- Four of these carry the cabin, door and head of a delivery robot.
- Each stands between a 3 mm steel floor and a 2 mm steel head plate, 596 mm apart, both with a 5.5 mm hole on its axis.
- Inboard, a sheet side wall lies 10 mm from the axis. M5 screws cross to it 46, 356 and 566 mm above the floor.
- Outboard, a square tube lies 10 mm from the axis. Its M5 screw crosses at 148 mm, also toward the inside.
- Load on all four together: 740 N down, and 370 N sideways at the 148 mm level. The side walls brace them fore and aft.
- The cross screws must not crush it.
- Light weight counts. Indoors, 12,000 a year.

The wall and the tube fix 20 mm across. A 20 x 20 slotted profile in 6063-T6 fills that space and already has a 4.2 mm core, ready to be tapped M5 at both ends. A square tube would need end plugs, and its walls would give way under the cross screws.

This profile has slots on two faces only, front and rear. Along the line of the cross screws it stays solid, so they can be tightened hard.

Taken as a free cantilever, each upright sees 93 N x 148 mm = 13.7 N m. At a 5.2 mm cross hole about 900 mm³ remains, which gives 15 MPa. The section is therefore strong enough without bracing across.

Work is limited to a saw cut at 596 mm, four cross holes and two M5 threads, 18 mm deep. The upper thread ends 9 mm clear of the nearest cross hole. Bare aluminium needs no finish indoors.

The model, in CadQuery:

```python
"""Upright."""

import cadquery as cq

FLOOR_Z = 33
FLOOR_T = 4
POST_L = 124
DECK_T = 5
GAP_POST_L = 55
FLOOR_TOP = FLOOR_Z + FLOOR_T
DECK_Z = FLOOR_TOP + POST_L
DECK_TOP = DECK_Z + DECK_T
BODY_FLOOR_T = 3
BODY_FLOOR_Z = DECK_TOP + GAP_POST_L
BODY_FLOOR_TOP = BODY_FLOOR_Z + BODY_FLOOR_T
PROFILE = 20
HEAD_Z = 820
RAIL_Z = 372
WALL_BOLTS_Z = (270, 580, 790)

UPRIGHT_L = HEAD_Z - BODY_FLOOR_TOP
END_THREAD = 18

UPRIGHT_CROSS_HOLES = [z - BODY_FLOOR_TOP for z in (*WALL_BOLTS_Z, RAIL_Z)]

# solid along x, where the bolts pass
groove = (
    cq.Workplane("XY")
    .polyline([(-2.6, 3.9), (-5.5, 6.8), (-5.5, 8.2), (-3.1, 8.2), (-3.1, 11), (3.1, 11), (3.1, 8.2), (5.5, 8.2), (5.5, 6.8), (2.6, 3.9)])
    .close()
    .extrude(UPRIGHT_L)
)

cross_holes = (
    cq.Workplane("YZ")
    .pushPoints([(0, z) for z in UPRIGHT_CROSS_HOLES])
    .circle(5.2 / 2)
    .extrude(15, both=True)
)

upright = (
    cq.Workplane("XY")
    .rect(PROFILE, PROFILE)
    .extrude(UPRIGHT_L)
    .edges("|Z")
    .fillet(1.5)
    .cut(groove)
    .cut(groove.mirror("XZ"))
    .faces(">Z")
    .workplane(origin=(0, 0, UPRIGHT_L))
    .hole(2 * 2.1)
    # Tapped holes in both ends
    .faces(">Z")
    .workplane(origin=(0, 0, UPRIGHT_L))
    .hole(5, END_THREAD)
    .faces("<Z")
    .workplane(origin=(0, 0, 0))
    .hole(5, END_THREAD)
    .cut(cross_holes)
)

result = upright
```
